- Background: forklifts carry a robot by two pockets, one on each flank. Each pocket hangs on a strut, and this part fastens the strut to the robot. Two per robot, 3,000 a year.
- Robot side: an upright milled pad, 130 mm wide and 92 mm high, with four M12 threads at ±46 mm across and ±28 mm up from its middle, 30 mm deep.
- Strut side: a 50 × 50 × 4 mm square steel tube is welded on at the middle, rising outward at 38°.
- Load: half the robot, 3.5 kN upward, 194 mm out from the pad.
- The pocket comes off and on with a hexagon key once the robot stands in place.

The load turns the plate with 3.5 kN × 0.194 m = 680 N m. Its top edge presses on the pad and the lower two screws pull, 74 mm below that edge, with about 4.6 kN each. That is light work for M12.

Bending decides the thickness. Each lower screw pulls 21 mm beside the tube's wall. Taking a 46 mm strip of 10 mm plate, the stress is 4,600 × 21 / 767 = 126 MPa, against 235 for S235. This steel also welds readily to the strut.

The plate is laser cut to the pad's 130 × 92 mm with 8 mm corners. Its 13.5 mm holes lie beside the tube, not above and below it: an 18 mm screw head clears the wall by 12 mm, so the key goes straight in. It is painted after welding.

The model, in FreeCAD:

```python
"""Pocket plate."""

import FreeCAD as App
import Part
from FreeCAD import Vector

CLEARANCE = {3: 3.4, 4: 4.5, 5: 5.5, 6: 6.6, 8: 9, 10: 11, 12: 13.5, 16: 17.5}  # ISO 273
FORK_PAD = (-106, 244, 618, 130, 92)  # x, y, z, length, height
FORK_PAD_SCREWS = [(u, v) for u in (-46, 46) for v in (-28, 28)]


def drill(plate, points, d, t):
    """Round holes through the plate."""
    return plate.cut([Part.makeCylinder(d / 2, t + 2, Vector(x, y, -1)) for x, y in points])


def plain_plate(length, width, t, radius, holes=(), d=0):
    plate = Part.makeBox(length, width, t, Vector(-length / 2, -width / 2, 0))
    corners = [e for e in plate.Edges if e.BoundBox.ZLength > t / 2]
    plate = plate.makeFillet(radius, corners)
    if holes:
        plate = drill(plate, holes, d, t)
    return plate


POCKET_PLATE_T = 10

result = plain_plate(*FORK_PAD[3:], POCKET_PLATE_T, 8, FORK_PAD_SCREWS, CLEARANCE[12])
Part.show(result)
```
